Between the shank and the socket of a prosthetic leg, one part must grip a 30 mm aluminium tube with a 2 mm wall and also seat on a standard pyramid. Taking the centre of the pyramid's dome as datum, the dome has a 25 mm radius, and its four-sided boss ends at 34 mm, is 17 mm across there with its corners turned to 20 mm diameter, and has flanks leaning 14°, so that it narrows toward the dome. The tube's end stands at 47 mm. A prosthetist sets tilt by at least 6° each way, and separately turns the tube to any angle, with hexagon keys. A step brings 140 N m and 1,330 N, three million times. It works in the wet under trousers. 1,500 a year.

Two adjustments that don't disturb each other call for two separate grips in one body. At the pyramid end a hollow seat lies on the dome, and four M8 set screws stand square to the flanks. Their lever about the dome's centre is 30 mm, so the worst one carries 140 / 0.030 = 4.7 kN. Hardened 420 stainless takes that with nearly 6 mm of thread, about 5 at full tilt, which keeps the body to 39 mm across. The pocket is 25.6 mm square, room for the boss at 7°.

At the other end the tube stands on a shoulder and is held over 19 mm. The collar is 35 mm outside, a wall of about 2.5 mm, thin enough to close when an M5 screw pulls the 1.5 mm slit together. The slit runs out near the shoulder, so the pyramid end stays whole.

It is turned from both ends; pocket, lug and slit are milled, and the bore is ground after hardening.

The model, in OpenSCAD:

```openscad
// Tube clamp.

$fn = 128;
eps = 0.01;

DOME_R = 25;
PYRAMID_TOP = 34;
PYRAMID_W = 17;
FLANK = 14;
RIM_Z = 18.8;
POCKET_W = 25.6;
POCKET_R = 7;
POCKET_Z = 36;
THROAT_D = 22;
SET_SCREW_Z = 29.5;  // where the M8 set screws meet the flanks
TUBE_D = 30;
CLAMP_OUTSIDE = [[16.8, RIM_Z], [19.5, 31.5], [19.5, 34], [15.8, 39], [15.8, 43.5], [17.3, 45]];
COLLAR_D = 35;
CLAMP_END = 66;
CLAMP_SHOULDER = 47;
LUG_X = 24.5;
LUG_W = 14;
PINCH_X = 20;
PINCH_Z = 57;
SLIT_W = 1.5;
SAW_D = 40;

// The dome's radius at a height over its centre; also its height at a radius.
function on_dome(z) = sqrt(DOME_R^2 - z^2);

function flank_at(z) = PYRAMID_W / 2 - (PYRAMID_TOP - z) * tan(FLANK);

// For each flank, a frame on it where the screw's tip bears, with z outward.
module set_screw_axes() {
    for (turn = [0:90:270])
        rotate([0, 0, turn])
            translate([flank_at(SET_SCREW_Z), 0, SET_SCREW_Z])
                rotate([0, 90 + FLANK, 0])
                    children();
}

// From the tube's end to the pyramid's pocket.
function receiver_inside(shoulder, end, bore) = [
    [bore / 2 + 0.5, end],
    [bore / 2, end - 0.5],
    [bore / 2, shoulder],
    [THROAT_D / 2, shoulder],
    [THROAT_D / 2, on_dome(THROAT_D / 2)]
];

// The dome's seat, from the throat out to the rim, without its end points.
function dome_seat(steps = 12) =
    let (throat = acos(THROAT_D / 2 / DOME_R), rim = asin(RIM_Z / DOME_R))
    [for (i = [1:steps - 1])
        let (a = throat + (rim - throat) * i / steps)
        DOME_R * [cos(a), sin(a)]];

// A hollow seat for the dome, a pocket for the boss, four M8 holes, and a bore for the tube.
module receiver(outside, shoulder, bore) {
    end = outside[len(outside) - 1][1];
    difference() {
        rotate_extrude()
            polygon(concat(
                [[on_dome(RIM_Z), RIM_Z]],
                outside,
                receiver_inside(shoulder, end, bore),
                dome_seat()
            ));
        linear_extrude(POCKET_Z)
            offset(r = POCKET_R)
                square(POCKET_W - 2 * POCKET_R, center = true);
        set_screw_axes()
            cylinder(r = 4, h = 20);
    }
}

CLAMP_BORE = TUBE_D + 0.04;
COLLAR_Z = CLAMP_OUTSIDE[len(CLAMP_OUTSIDE) - 1][1];
CLAMP_LUG = [[LUG_X - 2, COLLAR_Z], [LUG_X, COLLAR_Z + 4], [LUG_X, CLAMP_END - 4], [LUG_X - 4, CLAMP_END]];
SAW_X = 31;
SAW_Z = CLAMP_END - 6;  // where the slitting saw stops
SPOT_FACE = [9, 1];

// The collar with its lug, seen along the tube.
module collar_outline() {
    offset(r = -3.2) offset(delta = 3.2) {
        circle(d = COLLAR_D);
        offset(r = 3) offset(delta = -3)
            translate([0, -LUG_W / 2])
                square([LUG_X, LUG_W]);
    }
}

difference() {
    receiver(concat(CLAMP_OUTSIDE, CLAMP_LUG), CLAMP_SHOULDER, CLAMP_BORE);

    // around the collar and its lug
    translate([0, 0, COLLAR_Z - eps])
        linear_extrude(CLAMP_END - COLLAR_Z + 2 * eps)
            difference() {
                circle(r = LUG_X + 2);
                collar_outline();
            }

    // slit
    rotate([90, 0, 0])
        linear_extrude(SLIT_W, center = true)
            hull()
                for (z = [SAW_Z, SAW_Z + 30])
                    translate([SAW_X, z])
                        circle(d = SAW_D);

    // pinch screw: thread, clearance and spot face
    translate([PINCH_X, 0, PINCH_Z])
        rotate([90, 0, 0]) {
            translate([0, 0, -20])
                cylinder(r = 2.5, h = 20 + eps);
            cylinder(r = 2.75, h = 20);
            translate([0, 0, LUG_W / 2 - SPOT_FACE[1]])
                cylinder(d = SPOT_FACE[0], h = 20);
        }
}
```
